Rain must be kept off the power distribution on top of an outdoor rover's axle module. Coordinates are (along, across) from the middle of the fixings, in mm.

- Fixings: four M4 threads in a flat steel plate at (±33, ±164).
- Covered: a fused terminal block centred at (-9, 90) and a converter at (-9, -90). Each is 104 across and 42 high; they are 50 and 66 along.
- Cables up to 12 mm thick leave both sides through grommets for 32 mm holes. Some cross above the converter.
- Technicians change fuses without removing the cover. A separate gasketed lid, 100 × 106, is centred at (0, 93), with M4 screws at (±44, 63 and 123).
- Separate 2 mm sheets close the two ends and are welded in.
- Free room: 125 along, 190 high.
- Number: 20 a year.

Cables run through this cover, so it should stay in place for years while the fuses remain within reach. I fold one strip of 2 mm 5052 aluminium into a hat section. It doesn't rust, bends without cracking and welds to the end sheets.

The hood is 300 mm wide, 106 mm long and 136 mm high. Feet 24 mm wide turn outward, so a screwdriver reaches all four screws from above. They are bent first, while the tall sides aren't yet in the way.

A 32 mm hole in each side sits 100 mm up. Leads can then pass over the 42 mm units without a sharp turn. Above the terminal block is a 72 × 82 mm opening. It leaves a rim under the lid for the gasket and for four M4 clinch nuts, which give a firm thread where 2 mm sheet is too thin to tap.

Each side hole takes a split rubber grommet with a close-fitting hole for each cable. A plain grommet for a 32 mm hole has a bore of about 26 mm, so it stays mostly open round a 12 mm cable, and driven rain can fall through it on the fuses and the converter. The split one closes round cables that are already in place, and the hole presses it shut. A cable added later needs a grommet with one more hole.

The part in build123d (millimetres):

```python
"""Supply hood."""

from functools import cache
from build123d import *

CLEAR = {3: 3.4, 4: 4.5, 5: 5.5, 6: 6.6, 8: 9, 10: 11, 12: 12.5, 16: 17}
SKIN = 2
WAY_D = 32
SUPPLY_L = 106
SUPPLY_W = 300
SUPPLY_H = 136
SUPPLY_FOOT = 24
SUPPLY_SCREWS = [(u, y * (SUPPLY_W / 2 + 14)) for u in (-33, 33) for y in (-1, 1)]
SUPPLY_WAY = (-18, 100)
HATCH = (72, 82)
HATCH_Y = 93
HATCH_SCREWS = [(u, y) for u in (-44, 44) for y in (-30, 30)]
CLINCH = {4: (5.4, 7.9, 2), 5: (6.4, 8.7, 2), 6: (8.7, 11, 4)}
Z = Vector(0, 0, 1)


def about(centre, points):
    """The points, moved to a centre."""
    return [(centre[0] + x, centre[1] + y) for x, y in points]


def outline(points, radius=0):
    """A polygon with round corners; a point's third number is a radius of its own."""
    area = sum(a[0] * b[1] - b[0] * a[1] for a, b in zip(points, points[1:] + points[:1]))
    with BuildSketch(mode=Mode.PRIVATE) as sketch:
        Polygon(*[p[:2] for p in (points if area > 0 else points[::-1])], align=None)
        for p in points:
            if r := p[2] if len(p) > 2 else radius:
                fillet(sketch.vertices().sort_by_distance((p[0], p[1], 0))[0], r)
    return sketch.sketch


def folded(line, thickness, radius):
    """The section of a bent sheet whose metal lies to the left of the line."""
    points = [Vector(p) for p in line]
    ways = [(b - a).normalized() for a, b in zip(points, points[1:])]
    near, far = [], []
    for p, before, after in zip(points, ways[:1] + ways, ways + ways[-1:]):
        turn = before.cross(after).Z
        q = p + Z.cross(before + after) * (thickness / (1 + before.dot(after)))
        radii = (0, 0) if abs(turn) < 1e-6 else (radius + thickness, radius) if turn > 0 else (radius, radius + thickness)
        near.append((p.X, p.Y, radii[0]))
        far.append((q.X, q.Y, radii[1]))
    return outline(near + far[::-1])


def holes(points, diameter, depth=None, on=Plane.XY):
    """Holes into a work plane: through, or so deep."""
    with Locations(on), Locations(*points):
        Hole(diameter / 2, depth)


def block(size, at=(0, 0, 0), radius=0, mode=Mode.ADD):
    """A block that stands on a point, its upright edges rounded."""
    with BuildSketch(Plane(at), mode=Mode.PRIVATE) as sketch:
        RectangleRounded(size[0], size[1], radius) if radius else Rectangle(size[0], size[1])
    extrude(sketch.sketch, size[2], mode=mode)


def top(z):
    return Plane.XY.offset(z)


@cache
def make_supply_hood():
    """Sheds rain, and drains under the end sheets, which stop 0.5 above the plate. It stays on: fuses and terminals are reached through its hatch."""
    half, foot = SUPPLY_W / 2 - SKIN, SUPPLY_W / 2 + SUPPLY_FOOT
    with BuildPart() as part:
        extrude(Plane.YZ * folded([(-foot, 0), (-half, 0), (-half, SUPPLY_H - SKIN), (half, SUPPLY_H - SKIN), (half, 0), (foot, 0)], SKIN, SKIN),
                SUPPLY_L / 2, both=True)
        holes(SUPPLY_SCREWS, CLEAR[4])
        holes([SUPPLY_WAY], WAY_D, on=Plane.XZ)  # for split grommets that close round each cable
        block((*HATCH, SKIN), (0, HATCH_Y, SUPPLY_H - SKIN), 6, Mode.SUBTRACT)
        holes(about((0, HATCH_Y), HATCH_SCREWS), CLINCH[4][0], SKIN, top(SUPPLY_H))
    return part.part


result = make_supply_hood()
```
